In a dry vacuum pump, a greased bearing sits just inside the end of a fixed tube, close to the gas. This ring fills the tube's mouth, carries the shaft's lip seal, and lets nitrogen sweep outward so that gas and grease stay apart. Depths are from the tube's end face.
- Tube: ductile iron, bore 47 mm; the bearing starts 24 mm deep. An M3 plug in the end face, on a 26.5 mm radius, must stay reachable.
- Shaft sleeve: hardened, 32 mm, 3,000 rpm. Its full diameter ends 20.5 mm deep.
- Lip seal: 32 × 42 × 7 mm.
- Nitrogen: up to 2.5 l/min from one 2 mm drilling that opens into the bore 11.5 mm deep. It must enter between seal and gas side.
- A turning wall passes 4.2 mm in front of the end face.
- About 110 °C.
- 2,000 a year.

The ring runs 0.15 mm from a hardened sleeve at 5 m/s, so it must survive a touch. Bronze does, and it grows more than iron: 47 × 7×10⁻⁶ × 90 = 0.03 mm at 110 °C, which tightens the 0.06 mm press fit.

I turn seat, bore and grooves from tube in one chucking, which keeps the labyrinth true to the seal. A 50 mm flange, 1.5 mm thick, stops the ring on the tube's end and leaves 2.7 mm to the turning wall.

The gas side has three grooves, 1.5 mm wide and deep. At 2.5 l/min the nitrogen leaves through the 15 mm² gap at about 2.7 m/s.

A groove round the outside, 4 mm wide, picks up the feed at any angle, so the ring needs no alignment when pressed in. Two 2 mm holes lead on to a small chamber in front of the seal. The seal's shoulder is 13 mm deep, which puts its back at 20 mm, still on the sleeve's full diameter.

The part in FreeCAD (millimetres):

```python
"""Labyrinth ring. Pressed in up to its flange, with the lip seal already on its shoulder. The purge gas enters between seal and labyrinth."""

import FreeCAD as App
import Part
from FreeCAD import Vector

SLEEVE_D = 32
NOSE_BEARING = (25, 47, 12)
S_NOSE = -104
S_LIP = -91
PURGE_FEED_D = 2
LIP_SEAL = (42, 7)
S_PURGE, PURGE_ROOM, PURGE_GROOVE = -92.5, (38, 3), (45, 4)  # in and round the labyrinth ring: diameter, width
LABYRINTH_FLANGE = (50, 1.5)
PY = Vector(0, 1, 0)
NY = Vector(0, -1, 0)


def turn(*profile):
    """Revolves a closed profile of (diameter, z) about Z."""
    points = [Vector(d / 2, 0, z) for d, z in profile]
    face = Part.Face(Part.makePolygon(points + points[:1]))
    return face.revolve(Vector(0, 0, 0), Vector(0, 0, 1), 360)


def ring(bore, outside, z0, z1):
    return turn((bore, z0), (outside, z0), (outside, z1), (bore, z1))


PURGE_HOLES = [(Vector(0, 0, S_PURGE - S_NOSE) - way * (NOSE_BEARING[1] / 2), way) for way in (PY, NY)]

bore, outside, (flange, flange_t), (seal, seal_w) = SLEEVE_D + 0.3, NOSE_BEARING[1] + 0.06, LABYRINTH_FLANGE, LIP_SEAL
shoulder, feed = S_LIP - S_NOSE, S_PURGE - S_NOSE
top = shoulder + seal_w + 1

part = turn((bore, -flange_t), (flange, -flange_t), (flange, 0), (outside, 0), (outside, top - 1), (outside - 0.8, top), (seal + 0.8, top),
            (seal, top - 1), (seal, shoulder), (bore, shoulder))
for z in (0.5, 3.5, 6.5):
    part = part.cut(ring(bore - 1, bore + 3, z, z + 1.5))
part = part.cut(Part.makeCylinder(PURGE_ROOM[0] / 2, PURGE_ROOM[1], Vector(0, 0, shoulder - PURGE_ROOM[1])))
part = part.cut(ring(PURGE_GROOVE[0], flange, feed - PURGE_GROOVE[1] / 2, feed + PURGE_GROOVE[1] / 2))
for mouth, way in PURGE_HOLES:
    part = part.cut(Part.makeCylinder(PURGE_FEED_D / 2, outside / 2, mouth, way))

result = part.removeSplitter()
Part.show(result)
```
